At the bottom of its stroke a lifting carriage must land on rubber buffers, with its lower edge 56 mm above a slotted beam. This post raises one buffer to the right height. Take the beam's top face, on the centre of its slot, as datum: the slot is 8 wide and 12.2 deep, and holds an M8 nut whose thread lies between 3.3 and 10.9 below the face. The buffer is 30 in diameter and 25 high, with an M8 stud 10 long. The carriage's edge is 12 thick, its middle 6 off the post's axis. If the lift motors stall against the stops, each post takes about 2.5 kN. It has to be tightened from the side. Yearly need: 240.

Height follows from the stop: 56 less the buffer's 25 leaves 31. The diameter is the buffer's own, 30, so rubber and post meet over the full face.

Turned from 6061 bar, the post includes its own stud, M8 and 11 long. That fills the slot nut's thread and ends 1.2 above the slot's floor, so the shoulder seats before the stud bottoms. A relief of 6.2 under the shoulder lets it seat flat. The shoulder bears on the beam beside the slot with about 390 mm², so 2.5 kN presses with 6.4 MPa on average, and with about 20 at the edge, since the load is 6 off the axis.

The top is tapped 13 deep for the buffer's stud of 10. For tightening, a 6 mm hole crosses the post near its foot and takes a tommy bar. It stays 5 below the end of the tapping drill, so the two holes do not meet.

The part in build123d (millimetres):

```python
"""Buffer post."""

from collections import namedtuple
from build123d import *

X = Vector(1, 0, 0)
Z = Vector(0, 0, 1)
PITCH = {3: 0.5, 4: 0.7, 5: 0.8, 6: 1, 8: 1.25, 10: 1.5, 12: 1.75, 16: 2}
TAP_DRILL = {3: 2.5, 4: 3.3, 5: 4.2, 6: 5, 8: 6.8, 10: 8.5, 16: 14}
Guide = namedtuple("Guide", "d axis base_w base_t across pitch m top block_w block_l block_h pattern block_m")
SBR25 = Guide(25, 33, 55, 6, 35, 200, 6, 60, 60, 130, 47, (40, 100), 8)  # the long block, with two bushings
TRACK = 60
TRACK_Z = 115
TRACK_TOP = TRACK_Z + TRACK
BUFFER_D, BUFFER_H, STUD = 30, 25, 10
CROSSBEAM = 80
SADDLE_H = 100
SOLE_T = 20
CROSSBEAM_Z = TRACK_TOP + SBR25.top + SOLE_T + SADDLE_H
CROSSBEAM_TOP = CROSSBEAM_Z + CROSSBEAM
LIFT = (-334, 970)  # from buffer to buffer; 1300 lie between the limit switches, and the lowest wire stays above the table
CARRIAGE_Z = 825
BUFFER_POST_L = CARRIAGE_Z + LIFT[0] - BUFFER_H - CROSSBEAM_TOP
Bore = namedtuple("Bore", "at along d depth tap tap_depth sink pitch", defaults=(0, 0, 0, 0))


def drilled(d, at, along, depth):
    return Bore(Vector(at), along, d, depth)


def tapped(m, at, along, depth, through=False):
    return Bore(Vector(at), along, TAP_DRILL[m], depth if through else depth + 3 * PITCH[m], m, depth, pitch=PITCH[m])


def drill(bores):
    """Cuts the holes out of the part that is being built."""
    tools = []
    for b in bores:
        mouth = Plane(b.at, z_dir=b.along)
        if b.depth > b.tap_depth:
            tools.append(Solid.make_cylinder(b.d / 2, b.depth, mouth))
        if b.tap:
            tools.append(Solid.make_cylinder(b.tap / 2, b.tap_depth, mouth))
        if b.sink:
            tools.append(Solid.make_cone(b.sink / 2, b.d / 2, (b.sink - b.d) / 2, mouth))
    if tools:
        add(tools, mode=Mode.SUBTRACT)


def turn(profile):
    """Revolves (radius, z) points about z."""
    with BuildSketch(Plane.XZ) as half:
        Polygon(*profile, align=None)
    revolve(half.sketch, axis=Axis.Z)


def stud(m, length, relief):
    """A chamfered stud that hangs from z = 0, with a relief of that diameter under the shoulder."""
    return [(m / 2 - 0.8, -length), (m / 2, 0.8 - length), (m / 2, -2), (relief / 2, -2), (relief / 2, 0)]


BUFFER_POST_OUTSIDE = [*stud(8, STUD + 1, 6.2), (BUFFER_D / 2 - 1, 0), (BUFFER_D / 2, 1), (BUFFER_D / 2, BUFFER_POST_L)]
BUFFER_POST_BORES = [tapped(8, (0, 0, BUFFER_POST_L), -Z, STUD + 3)]
BUFFER_POST_TOMMY = [drilled(6, (BUFFER_D / 2, 0, BUFFER_POST_L / 5), -X, BUFFER_D)]

with BuildPart() as post:
    turn([(0, -STUD - 1), *BUFFER_POST_OUTSIDE, (0, BUFFER_POST_L)])
    drill(BUFFER_POST_BORES + BUFFER_POST_TOMMY)

result = post.part
```
